This beam carries the left side of a probe station's platen; 60 are made yearly. Datum: y 0 at the machine's middle, x 0 at the inner joint plane, positive outward. The platen's underside is at z 92, with M6 screws at x 7.5, y ±70 and ±200. On the inner plane, a rear beam takes M6 screws at y 295, z 12, 26 and 80, and a leg's M6 screws enter threads in this beam at y 226 and 274, z 11 and 43. Two upright ball slides, 30 wide, meet it at x 14, centred on y -93 and 137, z 37.5; their M3 threads lie ±11.5 and ±25 from there. A 6 mm belt loop, 27 wide, crosses at y 266, z 65.5. Its housing hangs outside on M4 screws at y 253, 266 and 279, z 86. Under 40 N at y -289 the beam may bend 0.05 mm.

Stiffness decides the section. Taken as a cantilever from the rear beam, 584 mm long, a bar of 15 x 92 mm has 973,000 mm⁴ and bends 40 N x 584³ / 3EI = 0.04 mm. It is milled from aluminium flat bar.

The lower edge slopes up from y -150 to the nose at y -228, where the bending moment is small and metal would only add weight.

Each slide sits in a slot 1 mm deep and 30.3 wide. Its table is pushed against the front edge, which sets it upright; the 0.3 mm is room for the bought part. The slides' screws are sunk from the inner face, where a key reaches them.

A window of 33 x 18 mm lets the belt through, with corners of 3.5 mm radius for the cutter. It leaves 17.5 mm of metal above, which holds the housing's three screws.

The model, in CadQuery:

```python
"""Left beam. x 0 is at half its thickness and x points inward, so the inner joint plane lies at x 7.5."""

import cadquery as cq


def pm(half, about=0):
    return (about - half, about + half)


METRIC = {2: (0.4, 2.4, 3.8, 4.3, 1.5), 3: (0.5, 3.4, 5.5, 6.2, 2.5), 4: (0.7, 4.5, 7, 8, 3), 5: (0.8, 5.5, 8.5, 9.5, 4),
          6: (1, 6.6, 10, 11, 5), 8: (1.25, 9, 13, 14.5, 6), 10: (1.5, 11, 16, 18, 8), 12: (1.75, 13.5, 18, 20, 10)}
HEAD_SINK = 0.4  # a cap head lies this far under the face
SEAT_ROOM = 0.3  # a slot is so much wider than the bought part that it takes; one edge sets that square
FRAME_THREAD = 14
FRONT_UPRIGHT_Y = -93
BEAM_Z, BEAM_H, BEAM_T, BEAM_FRONT, BEAM_HEEL, BEAM_NOSE = 260, 92, 15, -228, -150, 20
REAR_BEAM_Y, REAR_BEAM_T, REAR_BEAM_SCREWS_Z = 295, 20, (12, 26, 80)
PLATEN_SCREWS_Y = (-200, -70, 70, 200)
GUIDE_W = 30
GUIDE_TABLE_ALONG = 25
GUIDE_TABLE_ACROSS = 11.5
GUIDE_SEAT = 1
GUIDE_Y = (FRONT_UPRIGHT_Y, 137)
GUIDE_TABLE_Z = 297.5
LEG_W = 70
LEG_REAR = REAR_BEAM_Y - REAR_BEAM_T / 2
LEG_SCREWS_Y, LEG_SCREWS_Z = pm(24, LEG_REAR - LEG_W / 2), (271, 303)
LIFT_Y = 266
NUT_Z = 276
NUT_FLANGE = 4
LIFT_BLOCK_H = 32
LIFT_BLOCK_Z = NUT_Z + NUT_FLANGE
SMALL_PULLEY_HUB = 13.5
FINE_BELT_Z = LIFT_BLOCK_Z + LIFT_BLOCK_H + SMALL_PULLEY_HUB
HOUSING_Z = 297
HOUSING_ROOM = 16.5
HOUSING_SCREWS_Y, HOUSING_SCREWS_Z = (-13, 0, 13), 49
HOUSING_SCREWS = [(LIFT_Y + y, HOUSING_Z + HOUSING_SCREWS_Z - BEAM_Z) for y in HOUSING_SCREWS_Y]


def counterbore(m):
    """Clearance diameter, counterbore diameter and counterbore depth for a cap screw."""
    return METRIC[m][1], METRIC[m][3], m + HEAD_SINK


inner = cq.Workplane("YZ", origin=(BEAM_T / 2, 0, 0))
outer = cq.Workplane("ZY", origin=(-BEAM_T / 2, 0, 0))  # local coordinates are (z, y)
top = cq.Workplane("XY", origin=(0, 0, BEAM_H))

rear = REAR_BEAM_Y + REAR_BEAM_T / 2
beam = (
    cq.Workplane("YZ", origin=(-BEAM_T / 2, 0, 0))
    .polyline([(BEAM_HEEL, 0), (rear, 0), (rear, BEAM_H), (BEAM_FRONT, BEAM_H), (BEAM_FRONT, BEAM_H - BEAM_NOSE)])
    .close()
    .extrude(BEAM_T)
)

# guide seats
for y in GUIDE_Y:
    beam = beam.cut(
        cq.Workplane("XY", origin=(-BEAM_T / 2, y - GUIDE_W / 2, 0))
        .box(GUIDE_SEAT, GUIDE_W + SEAT_ROOM, BEAM_H, centered=False)
    )

guide_table_screws = [
    (y, z)
    for guide_y in GUIDE_Y
    for y in pm(GUIDE_TABLE_ACROSS, guide_y)
    for z in pm(GUIDE_TABLE_ALONG, GUIDE_TABLE_Z - BEAM_Z)
]
beam = beam.copyWorkplane(inner).pushPoints(guide_table_screws).cboreHole(*counterbore(3))
beam = (
    beam.copyWorkplane(outer)
    .pushPoints([(z, REAR_BEAM_Y) for z in REAR_BEAM_SCREWS_Z])
    .cboreHole(*counterbore(6))
)

# Blind threads: the core hole runs three pitches further.
pitch = METRIC[6][0]
platen_screws = [(0, y) for y in PLATEN_SCREWS_Y]
beam = beam.copyWorkplane(top).pushPoints(platen_screws).hole(6 - pitch, FRAME_THREAD + 3 * pitch)
beam = beam.copyWorkplane(top).pushPoints(platen_screws).hole(6, FRAME_THREAD)

leg_screws = [(z - BEAM_Z, y) for y in LEG_SCREWS_Y for z in LEG_SCREWS_Z]
beam = beam.copyWorkplane(outer).pushPoints(leg_screws).hole(6)

# belt window
beam = beam.cut(
    cq.Workplane("YZ", origin=(0, LIFT_Y, FINE_BELT_Z - BEAM_Z))
    .rect(2 * HOUSING_ROOM, 2 * 9)
    .extrude(BEAM_T / 2, both=True)
    .edges("|X")
    .fillet(3.5)
)
beam = beam.copyWorkplane(inner).pushPoints(HOUSING_SCREWS).cboreHole(*counterbore(4))

result = beam
```
